We need 100 right thigh links a year for a powered exoskeleton: each turns with the hip drive and holds the sliding bar that leads to the knee. From the hip axis (x down the thigh, y forward) and the drive's mounting face (z outward), the output flange offers a 50 mm pilot ending at z = -2.5 and eight M5 threads on a 38 mm circle; around it the drive's yoke, 40 to 53 mm in radius and from z = -16.5 to 0, ends at 142° and 280° from straight down and must stop the link at 108° forward and 21° back. The bar, 21.7 × 14 mm with its outer face at z = 0, runs between 1.5 mm liners under a screwed collar, its tip moves from x = 85 to 205, and two M5 countersunk screws, 14 and 34 mm from the tip, lock it every 10 mm. Wires pass through the hip's centre to the outer side, a thigh cuff takes four M4 threads at x = 236 ± 9, y = ±17.2, the thigh cover's strips take four M3 threads in the outer face at x = 100 and 190, y = ±18, a cable clip takes one M4 there at x = 78, y = 10, and the link bears 145 N m in its plane and 75 N m sideways.

Nearly every face here locates something, so I mill the link from 6061-T6 plate on both sides and anodise it. It is 44 mm wide and 19 mm thick.

The channel is 25 mm wide, for bar and liners, and leaves a 6 mm floor. A slot through the floor carries 15 countersunk seats, 10 mm apart. The screws drop into them, so the length is held by shape, and the slot's ends limit the travel. At full length 80 mm of bar is still inside. The sideways 75 N m meets about 990 mm³ at the weakest section and gives 76 MPa; the 145 N m in plane gives about 31 MPa at the wire window, where two of the lid's threads weaken it too.

The head has a radius of 39 mm and turns inside the yoke. A lug of 51 mm radius, from -59° to 34°, meets the yoke's ends at the two limits.

A recess sinks the output screws and leads the wires to a 12 mm wide window, and a 3 mm step takes a lid over both.

CAD program (build123d, mm):

```python
"""Right thigh link."""

import math
from dataclasses import dataclass, replace
from functools import cache
from build123d import *

RIGHT = 1
HIP_RANGE = (-21, 108)
THIGH_TRAVEL = (-60, 60)
LINK_SCREW_R = 19
MAIN_IN_R = 25
PILOT_Z = -2.5
LINK_IN, LINK_OUT, LINK_W = -20, -1, 44
HEAD_R, LUG_R, RECESS_R, RECESS_Z, LID_T, LID_END = 39, 51, 29, -8, 3, 78
SHORT_HORN = 38
LONG_HORN = 100
BAR_W = 22
BAR_T = 14
LINER_T = 1.5
CHANNEL_L, CHANNEL_ROUND, LIP = 202, 3.5, 4
COLLAR_L = 32
COLLAR_LEG = 2.5
CLAMP_AT = (14, 34)
CLAMP_SLOT_W = 5.5
WINDOW, WIRE_WAY_W = (42, 73), 12  # cable way through the link
CLIP_ARM = 10
LINK_CLIP_X = 78
TICK_PITCH = 10
CUFF_X = 236
PITCH = {3: 0.5, 4: 0.7, 5: 0.8, 6: 1.0, 8: 1.25}
UP, DOWN = (0, 0, 1), (0, 0, -1)
ON_BASE = (Align.CENTER, Align.CENTER, Align.MIN)
DRILL_POINT = math.tan(math.radians(20))  # height of a 140 degree point over its radius


def polar(r, angle):
    return r * math.cos(math.radians(angle)), r * math.sin(math.radians(angle))


def circle_of(r, angles, z):
    return [(*polar(r, angle), z) for angle in angles]


def segments(points, closed=True):
    """Lines and arcs (start, end, radius) through corners (x, y, size). A size rounds its corner, a negative one chamfers it; a positive radius turns left."""
    corners = []
    for k, point in enumerate(points):
        at, size = Vector(*point[:2]), point[2] if len(point) > 2 else 0
        if not size:
            corners.append((at, at, 0))
            continue
        before, after = (at - Vector(*points[k - 1][:2])).normalized(), (Vector(*points[(k + 1) % len(points)][:2]) - at).normalized()
        turn = math.atan2(before.cross(after).Z, before.dot(after))
        back = size * math.tan(abs(turn) / 2) if size > 0 else -size
        corners.append((at - before * back, at + after * back, math.copysign(size, turn) if size > 0 else 0))
    run = []
    for k, corner in enumerate(corners):
        run.append(corner)
        if closed or k + 1 < len(corners):
            run.append((corner[1], corners[(k + 1) % len(corners)][0], 0))
    return [(a, b, r) for a, b, r in run if (b - a).length > 1e-6]


def outline(points):
    """The face inside these corners."""
    if sum(a[0] * b[1] - a[1] * b[0] for a, b in zip(points, [*points[1:], points[0]])) < 0:
        points = points[::-1]
    edges = []
    for a, b, r in segments(points):
        if r:
            sag = math.copysign(abs(r) - math.sqrt(max(r * r - (b - a).length ** 2 / 4, 0)), r)
            edges.append(Edge.make_three_point_arc(a, (a + b) / 2 + (b - a).normalized().cross(Vector(UP)) * sag, b))
        else:
            edges.append(Edge.make_line(a, b))
    return Face(Wire(edges))


def oblong(x, y, r=0):
    return outline([(x[0], y[0], r), (x[1], y[0], r), (x[1], y[1], r), (x[0], y[1], r)])


def about(half, middle=0):
    return middle - half, middle + half


def sector(r, start, end):
    steps = [start + (end - start) * k / 4 for k in range(5)]
    return outline([(0, 0), *(polar(2 * r, angle) for angle in steps)])


def layer(shape, start, end, plane=Plane.XY, mode=Mode.ADD):
    """Extrudes a sketch between two heights over a plane."""
    return extrude(plane.offset(start) * shape, end - start, dir=plane.z_dir, mode=mode)


@dataclass
class Holes:
    """Equal holes: their mouths, the way in, diameter and depth; kind is "drill", "tap", "ream", or "seat" for countersinks over a slot."""
    at: list
    along: tuple
    d: float
    depth: float
    kind: str = "drill"
    blind: bool = False
    counterbore: tuple = (0, 0)
    countersink: float = 0

    @property
    def core(self):
        return round(self.d - PITCH[self.d] + 0.001, 1) if self.kind == "tap" else self.d

    @property
    def drilled(self):
        return self.depth + (3 * PITCH[self.d] if self.blind and self.kind == "tap" else 0)

    def cut(self):
        r, (wide, deep), sink = self.d / 2, self.counterbore, self.countersink / 2
        mouth = [(wide / 2, 0), (wide / 2, deep), (r, deep)] if wide else [(sink, 0), (r, sink - r)] if sink else [(r, 0)]
        run_out = [(self.core / 2, self.depth), (self.core / 2, self.drilled)] if self.drilled > self.depth else []
        tip = self.drilled + self.blind * self.core / 2 * DRILL_POINT
        tool = Solid.revolve(Plane.XZ * outline([(0, 0), *mouth, (r, self.depth), *run_out, (0, tip)]), 360, Axis.Z)
        with Locations(*(Plane(at, z_dir=self.along) for at in self.at)):
            add(tool, mode=Mode.SUBTRACT)

    def hand(self, side):
        return replace(self, at=[(x, side * y, z) for x, y, z in self.at], along=(self.along[0], side * self.along[1], self.along[2]))

    def heads(self, side=RIGHT, grip=0):
        """Where the screws' heads bear: in the counterbore, or grip before the mouth."""
        holes = self.hand(side)
        way = Vector(holes.along)
        return [Plane(Vector(at) + way * (self.counterbore[1] - grip), z_dir=-way).location for at in holes.at]

    def threads(self):
        way = Vector(self.along) * self.depth
        return [{"male": False, "d": self.d, "pitch": PITCH[self.d], "from": at, "to": tuple(Vector(at) + way)} for at in self.at if self.kind == "tap"]


def drill(table):
    for holes in table.values():
        holes.cut()


def clearance(at, along, thread, depth, sunk=False, counterbore=(0, 0)):
    """Clearance holes; a countersink takes the head of ISO 10642."""
    return Holes(at, along, {3: 3.4, 4: 4.5, 5: 5.5, 6: 6.6, 8: 9}[thread], depth, counterbore=counterbore, countersink=round(2.24 * thread, 2) * sunk)


def spaced(count, first=0):
    return [first + k * 360 / count for k in range(count)]


HIP_YOKE = (180 - SHORT_HORN, 180 + LONG_HORN)


@dataclass
class Telescope:
    """A link: its length, where the tip of its bar stands, the bar's travel, and the two stop faces of its lug in degrees."""
    end: float
    tip: float
    travel: tuple
    lug: tuple

    def slot(self):
        """The first and the last place of a lock screw."""
        return [self.tip + at + end for at, end in zip(CLAMP_AT, self.travel)]


THIGH_LINK = Telescope(285, 145, THIGH_TRAVEL, (HIP_YOKE[1] - 360 - HIP_RANGE[0], HIP_YOKE[0] - HIP_RANGE[1]))
LID_SCREWS = [polar((HEAD_R + RECESS_R) / 2, angle) for angle in (120, 240)] + [(LID_END - 10, y) for y in about(14)]
COLLAR_SCREWS = [(x, y) for x in (-8, 8 - COLLAR_L) for y in about(16)]
STRIP_SCREWS, CUFF_SCREWS = (100, 190), [(x, y) for x in about(9) for y in about(17.2)]


def link_holes(link):
    first, last = link.slot()
    return {
        "lock": Holes([(x, 0, LINK_IN) for x in range(first, last + 1, TICK_PITCH)], UP, 4.8, -BAR_T - LINK_IN, "seat", countersink=11.2),  # ISO 10642 M5
        "output": clearance(circle_of(LINK_SCREW_R, spaced(8, 22.5), RECESS_Z), UP, 5, PILOT_Z - RECESS_Z),
        "lid": Holes([(x, y, LINK_IN + LID_T) for x, y in LID_SCREWS], UP, 3, 6, "tap", blind=True),
        "clip": Holes([(LINK_CLIP_X, CLIP_ARM, LINK_OUT)], DOWN, 4, 7, "tap", blind=True),
        "collar": Holes([(link.end + x, y, LINK_OUT) for x, y in COLLAR_SCREWS], DOWN, 3, 7, "tap", blind=True)}


THIGH_LINK_HOLES = link_holes(THIGH_LINK) | {
    "strip": Holes([(x, y, LINK_OUT) for x in STRIP_SCREWS for y in about(18)], DOWN, 3, 7, "tap", blind=True),
    "cuff": Holes([(CUFF_X + x, y, LINK_IN) for x, y in CUFF_SCREWS], UP, 4, 10.5, "tap", blind=True)}


def outer_link(link, holes):
    collar, channel, lid_floor = link.end - COLLAR_L, link.end - CHANNEL_L, LINK_IN + LID_T
    first, last = link.slot()
    with BuildPart() as part:
        with BuildSketch(Plane.XY.offset(LINK_IN)) as plan:
            Circle(LUG_R)
            add(sector(LUG_R, *link.lug), mode=Mode.INTERSECT)
            Circle(HEAD_R)
            add(oblong((HEAD_R - 3, link.end), about(LINK_W / 2)))
            fillet([v for v in plan.vertices() if abs(math.hypot(v.X, v.Y) - HEAD_R) < 0.01], 4.2)
            fillet([v for v in plan.vertices() if abs(math.hypot(v.X, v.Y) - LUG_R) < 0.01 and abs(abs(v.Y) - LINK_W / 2) < 0.01], 6)
            for y in about(LINK_W / 2 - COLLAR_LEG + 10):  # seat of the collar
                add(oblong((collar - 4.2, link.end + 10), about(10, y), 4.2), mode=Mode.SUBTRACT)
        extrude(amount=LINK_OUT - LINK_IN)
        layer(oblong((-LUG_R, LID_END), about(LUG_R + 1)), LINK_IN, lid_floor, mode=Mode.SUBTRACT)
        with BuildSketch(Plane.XY.offset(lid_floor)):  # room for screw heads and wires
            Circle(RECESS_R)
            add(oblong((0, WINDOW[1]), about(WIRE_WAY_W / 2), 4.5))
        extrude(amount=RECESS_Z - lid_floor, mode=Mode.SUBTRACT)
        layer(oblong(WINDOW, about(WIRE_WAY_W / 2), 4.5), LINK_IN, LINK_OUT, mode=Mode.SUBTRACT)
        Cylinder(11, -2 * LINK_IN, mode=Mode.SUBTRACT)
        with Locations((0, 0, PILOT_Z)):
            Cylinder(MAIN_IN_R + 0.025, 5, align=ON_BASE, mode=Mode.SUBTRACT)
        layer(oblong((channel, link.end - LIP), about(BAR_W / 2 + LINER_T), CHANNEL_ROUND), -BAR_T, LINK_OUT, mode=Mode.SUBTRACT)
        layer(oblong((collar, link.end), about(BAR_W / 2 + 0.2)), -BAR_T, LINK_OUT, mode=Mode.SUBTRACT)
        layer(oblong((first - 2.5, last + 2.5), about(CLAMP_SLOT_W / 2), 2.2), LINK_IN, -BAR_T, mode=Mode.SUBTRACT)  # its ends stop the lock screws
        drill(holes)
    return part.part


@cache
def make_right_thigh_link():
    return outer_link(THIGH_LINK, THIGH_LINK_HOLES)


result = make_right_thigh_link()
```
